This is the bridge of a benchtop screwdriving robot. Two heads run along it, each 9 kg loaded and pulled with up to 125 N. Datum: middle of the vertical plane on which the guide rails lie; x along, z up, depth to the rear.

- Uprights, 30 x 100 mm, end at z -46, x ±373. Each takes M8 screws at depths 25 and 76, and has a 6 mm dowel 5 mm in front of the datum.
- Two 12 mm rails, 720 mm long, lie at z ±27.
- Each head has a 15 mm belt on 22 mm wheels at z 0, x 29 and 375.5 on its side. The motor at x 29 is 57 mm square and 76 mm long (47.14 hole square, 38.1 pilot).
- The carriages' backs pass 13 mm in front of the datum.
- Looms enter from the uprights at depths 33 to 68 and leave upward at depth 62, x 45 to 99 each side.
- On the front sit two end stops (M5 at x 380, z -32 and at x -380, z 32), two home sensors (at x 368, z 27 and at x -368, z -27, each with two M3 screws 19 mm apart and a 6.5 mm hole for its lead) and a fascia (M4 at x ±378, z ±22).
- On top sit the heads' centre stop (M5 at x ±16, depth 7), the ends of two energy chains (M3 at x ±111, depths 53 and 71) and a hood over the looms (M3 at x ±75, depth 30).
- A mist filter hangs underneath in a 20.5 mm hole at x 175, depth 30, between two M3 screws 31 mm apart.
- Covers close the ends (M4 at z ±38, depth 7.5) and the rear (M3 at x ±130 and ±340, z ±43).

Quantity: 300 a year.

The rails, belts and looms all run lengthwise, so one extruded section can house them. The motors stand crosswise in it and reach 7.5 mm out of its open rear. I use 6063-T6, 776 mm long, anodised; 233 m a year pays for the die. Rail seats and holes are milled afterwards.

The section is a channel 92 mm high, open to the rear. Its 80 mm inside takes the 57 mm motors, with the looms beside them. The 6 mm flanges alone give I = 1.5 x 10⁶ mm⁴, so both heads in the middle, 177 N over 716 mm, bend it by less than 0.013 mm; its twist is to be tested.

The belts lie in a groove 28 mm wide and 11 mm deep. A wheel stands 19.5 mm off its floor; without the groove it would hit the carriage at 13 mm. The web is 6 mm thick there and 17 mm under the rails, where their threads go.

One rail lies against a milled shoulder 1.5 mm high; the other is lined up by running a carriage along. Lips 12 mm long at top and bottom shield the rails, and the lower one takes the uprights' dowels.

CAD program (build123d, mm):

```python
"""Beam. The origin is the middle of the rails' plane, with x along, y up and z to the front.
The rails lie on z = 0, the belts in the groove between them; motors and looms fill the channel behind the web.
UPRIGHT_Y, CENTRE_STOP_Y, CHAIN_Y and the second number of MIST_FILTER_AT count from the machine's front, where the rails' plane is at BEAM_SEAT_Y."""

import math
from build123d import *

PITCH = {3: 0.5, 4: 0.7, 5: 0.8, 6: 1.0, 8: 1.25}
CLEAR = {3: 3.4, 4: 4.5, 5: 5.5, 6: 6.6, 8: 9.0}
DOWEL_SLIP = 6.02
GROMMET_HOLE = 6.5
POST = 30
FRAME_W = 776
POST_X = (FRAME_W - POST) / 2
WEB = 6
MOTOR_HOLES = 47.14
MOTOR_PILOT = 38.1
SLACK, TENSION, DRAW_Z = 6, 1.5, -2.7  # the idler's way toward the motor and away from it; height of its draw hole
PIN_NECK_D = 8
FLAG_REACH = 7
SENSOR_HOLES = 19
BUFFER_H = 12
MGN12 = dict(w=12, h=8, pitch=25, m=3, seat=3.5, block=27, top=13, gap=3, across=20, deep=3.5)
SHORT_BLOCK = (35, 15)
DATUM_W, DATUM_H = 3, 1.5  # the milled shoulder that a master rail lies against
UPRIGHT_Y = 555
UPRIGHT_HOLES, DUCT = (-42, -12, 39), (-4, 31)
BEAM_H = 92
BEAM_SEAT_Y = 518
BEAM_REAR = 85.5
BEAM_LIP = 12
GROOVE_W, GROOVE_D, BEAM_FLANGE = 28, 11, 6
X_HOME = 325
RAIL_SPREAD = 27
X_MOTOR = 29
X_IDLER = 375.5
X_RAIL_L = 2 * (X_HOME + SHORT_BLOCK[0])
X_RAIL_SCREWS = (-350, *range(-325, 326, 50), 350)
X_CARRIAGE = (-40, 36)
X_SENSOR = X_HOME + X_CARRIAGE[1] + FLAG_REACH
CENTRE_STOP_Y = 514
CENTRE_STOP_SCREWS = [(-16, 11), (16, 11)]
END_STOP = (14, (-9.5, 28.5))
END_STOP_Y = -32
END_STOP_X = X_HOME + X_CARRIAGE[1] + BUFFER_H + END_STOP[0] / 2
FASCIA_X, FASCIA_Y = 378, 22
FASCIA_SCREWS = [(x, y) for x in (-FASCIA_X, FASCIA_X) for y in (-FASCIA_Y, FASCIA_Y)]
CAP_SCREWS = [(y, -7.5) for y in (-38, 38)]
BACK_SCREWS = [(x, y * (BEAM_H - BEAM_FLANGE) / 2) for x in (-340, -130, 130, 340) for y in (-1, 1)]
MIST_FILTER_AT, MIST_FILTER_HOLES = (175, 548), 31
CHAIN_Y = 580
CHAIN_FIXED = 122
CHAIN_SCREWS = [(-11, -9), (-11, 9)]
ENTRY_X = (45, 99)
ENTRY_HOOD_SCREWS = [(x, -32) for x in (-75, 75)]
X, Y, Z = Vector(1, 0, 0), Vector(0, 1, 0), Vector(0, 0, 1)
CUT = Mode.SUBTRACT
ON_BASE = (Align.CENTER, Align.CENTER, Align.MIN)


def span(size):
    return sorted(size) if isinstance(size, tuple) else (-size / 2, size / 2)


def grid(dx, dy, at=(0, 0)):
    return [(at[0] + i * dx / 2, at[1] + j * dy / 2) for i in (-1, 1) for j in (-1, 1)]


def on_x(x, points):
    return [(x, y, z) for y, z in points]


def on_z(z, points):
    return [(x, y, z) for x, y in points]


def block(x, y, z, mode=Mode.ADD, r=0, about=Axis.Z):
    """A pad or pocket; each size is a centred width or a (from, to) pair, and r rounds the edges along one axis."""
    spans = [span(s) for s in (x, y, z)]
    with BuildPart() as pad:
        with Locations(tuple((a + b) / 2 for a, b in spans)):
            Box(*(b - a for a, b in spans))
        if r:
            fillet(pad.edges().filter_by(about), r)
    add(pad.part, mode=mode)


def boss(d, length, points=((0, 0, 0),), way=Z, mode=Mode.ADD):
    with Locations(*(Plane(p, z_dir=way) for p in points)):
        Cylinder(d / 2, length, align=ON_BASE, mode=mode)


def holes(d, depth, points=((0, 0, 0),), way=Z):
    boss(d, depth, points, way, CUT)


def turned(profile, points=((0, 0, 0),), way=Z, mode=Mode.ADD):
    """A revolved feature from (diameter, height) pairs."""
    with BuildPart() as body:
        with BuildSketch(Plane.XZ):
            Polygon(*((d / 2, z) for d, z in profile), align=None)
        revolve(axis=Axis.Z)
    with Locations(*(Plane(p, z_dir=way) for p in points)):
        add(body.part, mode=mode)


def tapped(m, depth, points, way):
    """Blind threads, with the tap drill running 2.5 pitches further."""
    core, floor = round(m - PITCH[m], 1), depth + 2.5 * PITCH[m]
    turned([(0, 0), (m, 0), (m, depth), (core, depth), (core, floor), (0, floor + 0.18 * core)], points, way, CUT)


def profile(corners, axis, size, mode=Mode.ADD):
    """Extrudes an outline along X (corners are y, z), Y (x, z) or Z (x, y); a third number rounds that corner."""
    start, end = span(size)
    plane = Plane.YZ.offset(start) if axis == X else Plane.XZ.offset(-start) if axis == Y else Plane.XY.offset(start)
    with BuildSketch(plane) as face:
        Polygon(*(c[:2] for c in corners), align=None)
        for c in corners:
            if len(c) > 2:
                fillet(face.vertices().sort_by_distance((c[0], c[1], 0))[0], c[2])
    extrude(face.sketch, end - start, dir=axis, mode=mode)


def symmetric(half):
    """An outline from its half on the positive side."""
    return half + [(-c[0], *c[1:]) for c in reversed(half)]


def slots(length, width, depth, points, way=Z, along=X):
    with BuildSketch(*(Plane(p, x_dir=along, z_dir=way) for p in points)) as face:
        SlotOverall(length, width)
    extrude(face.sketch, depth, dir=way, mode=CUT)


def drive_seats(motor, idler, y, floor, end):
    """The motor's pilot bore and the idler's slot in the beam's web; the fitter tensions the belt with an M3 screw through the beam's end."""
    away = math.copysign(1, idler - motor)
    holes(MOTOR_PILOT + 0.05, WEB - floor, [(motor, y, floor - WEB)])
    slots(SLACK + TENSION + PIN_NECK_D + 2.5, CLEAR[5], WEB, [(idler + away * (TENSION - SLACK) / 2, y, floor - WEB)])
    holes(CLEAR[3], abs(end - idler), [(idler, y, floor + DRAW_Z)], away * X)


def datum(guide, y, length):
    """The shoulder beside a master rail; a second rail is lined up by running the carriage along."""
    edge = y - guide["w"] / 2
    block(length, (edge - DATUM_W, edge), (0, DATUM_H))


def sensor_screws(x, y):
    return [(x, y + s * SENSOR_HOLES / 2) for s in (-1, 1)]


half, back = BEAM_H / 2, -GROOVE_D - WEB
inner = half - BEAM_FLANGE
depth = lambda y: BEAM_SEAT_Y - y
with BuildPart() as beam:
    profile(symmetric([(GROOVE_W / 2, -GROOVE_D, 0.5), (GROOVE_W / 2, 0, 0.5), (half - 4, 0, 0.5), (half - 4, BEAM_LIP, 1), (half, BEAM_LIP, 1),
                       (half, -BEAM_REAR, 0.5), (inner, -BEAM_REAR, 0.5), (inner, back, 1)]), X, FRAME_W)
    datum(MGN12, -RAIL_SPREAD, X_RAIL_L)
    tapped(5, 12, [(x, half, depth(CENTRE_STOP_Y + y)) for x, y in CENTRE_STOP_SCREWS], -Y)
    tapped(3, 6, [(x, s * RAIL_SPREAD, 0) for x in X_RAIL_SCREWS for s in (-1, 1)], -Z)
    tapped(4, 10, on_z(0, FASCIA_SCREWS), -Z)
    tapped(3, 8, on_z(-BEAM_REAR, BACK_SCREWS), Z)
    for s in (-1, 1):
        drive_seats(s * X_MOTOR, s * X_IDLER, 0, -GROOVE_D, s * FRAME_W / 2)
        tapped(4, 8, on_z(back, grid(MOTOR_HOLES, MOTOR_HOLES, (s * X_MOTOR, 0))), Z)
        tapped(3, 6, on_z(0, sensor_screws(s * X_SENSOR, s * RAIL_SPREAD)), -Z)
        holes(GROMMET_HOLE, -back, [(s * X_SENSOR, s * RAIL_SPREAD, 0)], -Z)
        tapped(5, 10, [(s * END_STOP_X, s * END_STOP_Y, 0)], -Z)
        tapped(4, 8, on_x(s * FRAME_W / 2, CAP_SCREWS), -s * X)
        holes(CLEAR[8], BEAM_FLANGE, [(s * POST_X, -half, depth(UPRIGHT_Y + y)) for y in UPRIGHT_HOLES[1:]], Y)
        holes(CLEAR[8], BEAM_FLANGE, [(s * POST_X, half, depth(UPRIGHT_Y + y)) for y in UPRIGHT_HOLES[1:]], -Y)  # for the key
        holes(DOWEL_SLIP, 4, [(s * POST_X, -half, depth(UPRIGHT_Y + UPRIGHT_HOLES[0]))], Y)
        block((s * (POST_X - 14), s * (POST_X + 11)), (-half, -inner), (depth(UPRIGHT_Y + DUCT[0]), depth(UPRIGHT_Y + DUCT[1])), CUT, r=5, about=Axis.Y)
        block((s * ENTRY_X[0], s * ENTRY_X[1]), (inner, half), (depth(CHAIN_Y) - 16, depth(CHAIN_Y) + 16), CUT, r=5, about=Axis.Y)
        holes(3, BEAM_FLANGE, [(s * (CHAIN_FIXED + x), half, depth(CHAIN_Y + y)) for x, y in CHAIN_SCREWS], -Y)
    holes(3, BEAM_FLANGE, [(x, half, depth(CHAIN_Y + y)) for x, y in ENTRY_HOOD_SCREWS], -Y)
    holes(20.5, BEAM_FLANGE, [(MIST_FILTER_AT[0], -half, depth(MIST_FILTER_AT[1]))], Y)
    holes(3, BEAM_FLANGE, [(MIST_FILTER_AT[0] + x, -half, depth(MIST_FILTER_AT[1])) for x in span(MIST_FILTER_HOLES)], Y)

result = beam.part
```
